- The foot of a lamp mast on a robot's deck. It must come off with the mast and go back to the same place.
- Datum is its middle: x across the robot, y along it.
- Below: M10 threads at (±70, ±220), and 8 mm dowels standing up at (35, −220) and (35, 220). Their spacing can be a few tenths out.
- Above: two upright 40 mm square tubes at y ±195 are joined to it for good.
- A cable connector, 30 mm across, comes up through it at (40, −150).
- Load: a 100 N sideways push, 1,270 mm above the deck.
- Plants allow 250 mm of width. Splashes are normal.
- 60 a year.

The push makes 100 N × 1.27 m = 127 N m, or 63.5 N m for each upright tube. Across screws 140 mm apart, that pulls one with 454 N. It bends the 60 mm strip of plate beside the tube on a 50 mm lever: 454 × 50 / 360 mm³ = 63 MPa in 6 mm S235. In 3 mm plate it would be 252 MPa, above yield.

So the plate is 6 mm, 194 × 480 mm, laser-cut, welded to the tubes and then painted, as bare S235 would rust in the splashes. It is too long for the tumbler, so its edges are broken by a cutter on both faces.

For repeatable seating, the rear dowel gets a round 8.3 mm hole and the front one a slot 2 mm longer, which takes up the error in spacing. The screws have 11 mm holes, and a 36 mm hole leaves 3 mm round the connector.

The model, in OpenSCAD:

```openscad
// Base plate. A hole places it on the rear dowel, and a slot turns it on the front one.

$fn = 96;

SIDES = [-1, 1];
CLEAR_10 = 11;
BEARER_Y = [45, 485];
BOSS_X = 70;
DOWEL = 8;
DOWEL_X = 35;
MAST_Y = (BEARER_Y[0] + BEARER_Y[1]) / 2;
BASE = [194, 480, 6];
DECK_PLUG = [40, 115];

MAST_BOLTS = [for (s = SIDES, y = BEARER_Y) [s * BOSS_X, y - MAST_Y]];

rear = [DOWEL_X, BEARER_Y[0] - MAST_Y];
front = [DOWEL_X, BEARER_Y[1] - MAST_Y];


module holes(d, points) {
    for (p = points)
        translate(p)
            circle(d = d);
}

module slot(length, d) {
    hull()
        for (s = SIDES)
            translate([0, s * length / 2])
                circle(d = d);
}

module plate() {
    linear_extrude(BASE[2])
        difference() {
            offset(r = 6)
                square([BASE[0] - 2 * 6, BASE[1] - 2 * 6], center = true);
            translate(front)
                slot(2, DOWEL + 0.3);
            holes(DOWEL + 0.3, [rear]);
            holes(CLEAR_10, MAST_BOLTS);
            holes(36, [[DECK_PLUG[0], DECK_PLUG[1] - MAST_Y]]);
        }
}

plate();
```
